Under each guide wheel of a subsea wire saw sits a fixed cover that keeps fingers, hoses and debris off the spinning rim. Heights are measured down from the wire's plane. The cover is threaded on the wheel's fixed 20 mm axle, and an O-ring presses it against a flat face at 32 mm. The plate that holds the axle lies against the cover or 14 mm below it, depending on the wheel, and hides up to nearly half of the circle at 50 mm radius. The wheel is 244 mm across and its rim reaches 15 mm down; screw ends at 94 mm radius reach 25 mm, and a grease nipple at 50 mm radius reaches 25.5 mm. A grease gun must get to that nipple with the cover in place. The wire's beads, 10.3 mm across, leave the wheel sideways and must not touch. Water and cuttings have to drain out. The wheel turns at about 1,000 rpm. Sixty covers are wanted a year.

It is a shallow dish that carries no load, and 60 a year won't pay for an injection mould. I vacuum-form it from ABS sheet over a simple block, with a nominal 3 mm wall; ABS doesn't corrode.

The dish is 262 mm across and 24 mm deep. Its rim stops 8 mm below the wire's plane, which leaves 2.8 mm to the beads, and its wall clears the wheel by about 6 mm. The floor's inside lies at 29 mm, 3.5 mm under the nipple. A draft of 3° releases it from the mould, and a 14 mm edge radius keeps the sheet from thinning at the corner.

The holes are cut after forming: 20.5 mm for the axle, 24 drains of 8 mm near the edge, and at 50 mm radius one 20 mm window for the grease gun and five groups of seven 8 mm holes. The groups let the sea in near the hub, so that the wheel's swirl sucks less on the floor. The cover is fitted with its window on the side clear of the axle's plate, and the wheel turns by up to 180° to bring the nipple there.

The holes are this small to keep fingers off. Six drains of 16 mm would have the same area, but a finger passes them, as it does an open 20 mm window, and the screw ends and the nipple spin only 7 mm and 6.5 mm behind the floor's outer face. ISO 13857 asks for 120 mm behind such holes, but only 5 mm behind round ones of up to 8 mm.

So a swing plate lies over the window, outside. It is cut from the sheet's trim, 3 mm thick, 30 mm wide and 56 mm long with round ends, and is turned aside for the gun only while the wheel stands, then shut again. It pivots on a stainless M5 button-head screw at 76 mm radius, between the paths of the nipple and the screw ends. The head is inside; outside, a wave washer and a lock nut keep the plate stiff to turn, so that it stays shut. The wire's slot at the edge has to stay open, so hands must keep off until the wheel stands.

CAD program (build123d, mm):

```python
"""Lower guide cover, drawn upside down: z = 0 is the floor's outer face, 32 mm below the wire's plane, and +Z points down."""

import math
from build123d import *

AXLE_D = 20
GUIDE_COVER = (131, 24)
COVER_T = 3
COVER_EDGE = 14
GREASE_R = 50
GREASE_WINDOW = 20
SHUTTER_PIVOT_D, SHUTTER_PIVOT_R = 5.5, 76  # M5, for the swing plate that closes the grease window
DRAINS, DRAIN_D, DRAIN_IN = 24, 8, 26  # round the floor of each lower cover; over 8 mm, a finger would reach the wheel
GROUPS_AND_WINDOW, GROUP_R = 6, 11  # a group is one drain-sized hole with six round it


def polar(r, angle, about=(0, 0)):
    return about[0] + r * math.cos(math.radians(angle)), about[1] + r * math.sin(math.radians(angle))


def ring(count, r, start=0, about=(0, 0)):
    return [polar(r, start + 360 * k / count, about) for k in range(count)]


def holes(d, points):
    with Locations(*points):
        Hole(d / 2)


def dish(r, depth, edge, top, bottom):
    """Half the section of a cover's outside, or of its mould: 3 degrees of draft."""
    with BuildSketch(Plane.XZ) as sketch:
        slope = math.tan(math.radians(3))
        Polygon((0, bottom), (r - slope * (bottom + depth), bottom), (r - slope * (top + depth), top), (0, top), align=None)
        fillet(sketch.vertices().group_by(Axis.Y)[-1].sort_by(Axis.X)[-1], edge)
    return sketch.sketch


def cover(r, depth, hole, *patterns):
    """Each pattern is a diameter and its places."""
    with BuildPart() as part:
        revolve(dish(r, depth, COVER_EDGE, 0, -depth), Axis.Z)
        revolve(dish(r - COVER_T, depth, COVER_EDGE - COVER_T, -COVER_T, -depth - 1), Axis.Z, mode=Mode.SUBTRACT)
        Hole(hole / 2)
        for pattern in patterns:
            holes(*pattern)
    return part.part


window, *groups = ring(GROUPS_AND_WINDOW, GREASE_R, 90)
group_holes = [p for middle in groups for p in (middle, *ring(6, GROUP_R, 0, middle))]

result = cover(*GUIDE_COVER, AXLE_D + 0.5, (DRAIN_D, ring(DRAINS, GUIDE_COVER[0] - DRAIN_IN) + group_holes), (GREASE_WINDOW, [window]), (SHUTTER_PIVOT_D, [polar(SHUTTER_PIVOT_R, 90)]))
```
